Four of these hold a battery cradle above the chassis plate of a serving robot, so 240 are needed a year. The two batteries weigh 12.6 kg together, and the post that carries most bears about 36 N.

Below, the post stands on a 6.35 mm plate with a 6.6 mm hole; above, it carries a 2.28 mm cradle ear, 18 mm wide, with the same hole. Drive motors pass under the cradle and rise to 78 mm above the plate at full suspension travel. A castor bridge runs 11 mm from the post's axis. It is dry inside the cover.

The motors set the length. At 81 mm the cradle's underside stays about 3 mm above them when the suspension is fully up, and the batteries sit no higher than they need to.

Strength decides nothing here, as 36 N is trivial for any steel post. I use hexagon bar, 12 mm across flats, cut to length and faced on the lathe. The flats take a spanner while the screws are tightened, and the corners still clear the castor bridge by 4 mm.

Each end has an M6 thread in a hole 15 mm deep. An M6 x 16 screw through the plate and an M6 x 12 through the cradle both reach in by a little under 10 mm, so neither bottoms. Both ends are alike, so the post can't be fitted upside down.

CAD program (FreeCAD, mm):

```python
"""Cradle post."""

import math

import FreeCAD as App
import Part
from FreeCAD import Vector

CRADLE_POST_L = 81
COVER_POST_AF = 12
COVER_POST_TAP = 15

flats = COVER_POST_AF
length = CRADLE_POST_L
m = 6
tap = COVER_POST_TAP

corner_r = flats / 2 / math.cos(math.pi / 6)
corners = [
    Vector(corner_r * math.cos(i * math.pi / 3), corner_r * math.sin(i * math.pi / 3), 0)
    for i in range(6)
]
hexagon = Part.Face(Part.makePolygon(corners + corners[:1]))
post = hexagon.extrude(Vector(0, 0, length))

top_hole = Part.makeCylinder(m / 2, tap, Vector(0, 0, length - tap))
bottom_hole = Part.makeCylinder(m / 2, tap)
post = post.cut(top_hole).cut(bottom_hole)

result = post
Part.show(result)
```
